Nine cables have to cross a slurry tank from a dry drive tunnel to the control box in front of it. Taking the tunnel's flat inner face as datum, the tank's front wall has its outer face 492 mm ahead, and the way between is straight and level. The passage is welded into both walls, lies under slurry and is never opened.

A split rubber plug closes the front end round the cables. Laid out in it, they reach 20 mm from the centre, and the plug needs 2 mm of rubber outside them. It also needs a rim to stop against, clear of the wall's weld. The tank is at 0.08 bar below the barn's air. Yearly need: 150.

The plug sets the bore: 20 mm of cables and 2 mm of rubber make a radius of 22, so at least 44 mm. Standard pipe of 48.3 × 2 mm has 44.3, and I take it in 304 stainless because slurry surrounds it for life.

The pressure difference is only 0.08 bar, so the wall is there for welding and corrosion, not for strength.

A straight way needs no bend, so the piece is simply sawn to 504 mm. It starts flush with the tunnel's inner face. At the front it stands 12 mm out of the wall, which keeps its end clear of the weld and gives the plug's rim a square edge to stop on.

CAD program (build123d, mm):

```python
"""Front conduit."""

from build123d import *

UP = (Align.CENTER, Align.CENTER, Align.MIN)
TANK_FRONT = -455
AXLE_Y = 110
TUNNEL_AF = 146
CONDUIT_D = 48.3
CONDUIT_WALL = 2
PIPE_OUT = 12
CONDUIT_FRONT_L = AXLE_Y - TUNNEL_AF / 2 - TANK_FRONT + PIPE_OUT
length = CONDUIT_FRONT_L

with BuildPart() as pipe:
    Cylinder(CONDUIT_D / 2, length, align=UP)
    Cylinder(CONDUIT_D / 2 - CONDUIT_WALL, length, align=UP, mode=Mode.SUBTRACT)

result = pipe.part
```
